Fifty glass slides stand on their long edges in each row of a storage box, and we need something under them so that the edges don't chip when a slide is dropped the last few millimetres. It is fixed to a flat ABS floor, 203.2 mm long inside the end walls, with a 0.5 mm radius where floor meets end wall. Rows of ribs along both sides leave 66.4 mm free between their noses. From bare floor to the underside of the closed cover's card is 53.2 mm; slides are 51 mm high, and an odd one of 52 mm should still go in. The glass on each piece weighs up to 6 N. The box is kept dry inside. There are two rows per box, so 40,000 a year.

The height sets the thickness: 53.2 mm less a 52 mm slide leaves 1.2 mm, so the liner is 1 mm thick. Cork sheet of that thickness gives under a glass edge, grips it lightly and glues well to ABS.

A plain rectangle is enough, because the ribs locate the slides and the liner only carries them. It is 65.5 mm wide, which leaves about 0.45 mm to the rib noses on each side. At 202 mm long it ends 0.6 mm from each end wall, just short of the 0.5 mm radius, so it lies flat to its ends. The corners are rounded to 1 mm, so there is no sharp tip to crumble.

A steel-rule die cuts the whole outline in one stroke and costs little to make.

CAD program (FreeCAD, mm):

```python
"""Cork liner."""

import FreeCAD as App
import Part
from FreeCAD import Vector

CORK_L = 202
CORK_W = 65.5
CORK_T = 1
SHEET_CORNER = 1
length = CORK_L
width = CORK_W
thickness = CORK_T

sheet = Part.makeBox(length, width, thickness, Vector(-length / 2, -width / 2, 0))
corners = [
    e for e in sheet.Edges
    if e.BoundBox.ZLength > thickness / 2
]
sheet = sheet.makeFillet(SHEET_CORNER, corners)

result = sheet
Part.show(result)
```
